A sliding polycarbonate hatch, 8 mm thick and about 0.5 kg, is pushed shut by hand at up to 0.5 m/s, many times a day. Something must stop it before it strikes its lock switch.

Sizes are from the deck's top and the hatch's closing edge in the shut position:
- The hatch's lower edge runs 1 mm above the deck.
- The switch begins 3 mm beyond the closing edge, about 190 mm up. The hatch must never reach it.
- A fixed front panel stands 4 mm behind the hatch's rear face.
- The deck has M5 threads, 10 mm deep, at 8 and 26 mm beyond the closing edge, in a row 7 mm in front of the panel.

The hatch's edge must not chip or craze. Damp cloths and glass splinters come by. One a station, 12 a year.

At 0.5 m/s the hatch brings 0.5 × 0.5 × 0.5² = 0.06 J, so a solid block is ample. The question is what the polycarbonate edge meets. Acetal is softer than metal, takes no water to speak of and mills cleanly.

The block is 34 × 12 × 12 mm. Its end face stands exactly at the shut position, which keeps the hatch 3 mm off the switch. The hatch's edge meets it over its full 8 mm thickness and 11 mm of height.

Two 5.5 mm holes, 18 mm apart, take M5 screws into the deck; two keep the block from turning under off-centre knocks. It clears the front panel by 1 mm, so the panel can be fitted after it. The upright edges have a 1 mm radius. Being a plain block, it is milled from bar without tooling of its own.

The model, in CadQuery:

```python
"""Hatch stop. The origin is the middle of its underside, which lies on the deck; the shut hatch's closing edge is at x = -17, and the front panel stands on the +y side."""

import cadquery as cq

CLEAR = {3: 3.4, 4: 4.5, 5: 5.5, 6: 6.6, 8: 9}
BUFFER_L, BUFFER_W, BUFFER_H, BUFFER_R, BUFFER_SCREW = 34, 12, 12, 1, 9  # the hatch shuts against this stop


def shifted(points, by):
    return [(x + by[0], y + by[1]) for x, y in points]


def pair(half, centre=(0, 0)):
    return shifted([(-half, 0), (half, 0)], centre)


stop = (
    cq.Workplane("XY")
    .rect(BUFFER_L, BUFFER_W)
    .extrude(BUFFER_H)
    .edges("|Z")
    .fillet(BUFFER_R)
    .faces(">Z")
    .workplane(origin=(0, 0, BUFFER_H))
    .pushPoints(pair(BUFFER_SCREW))
    .hole(CLEAR[5])
)

result = stop
```
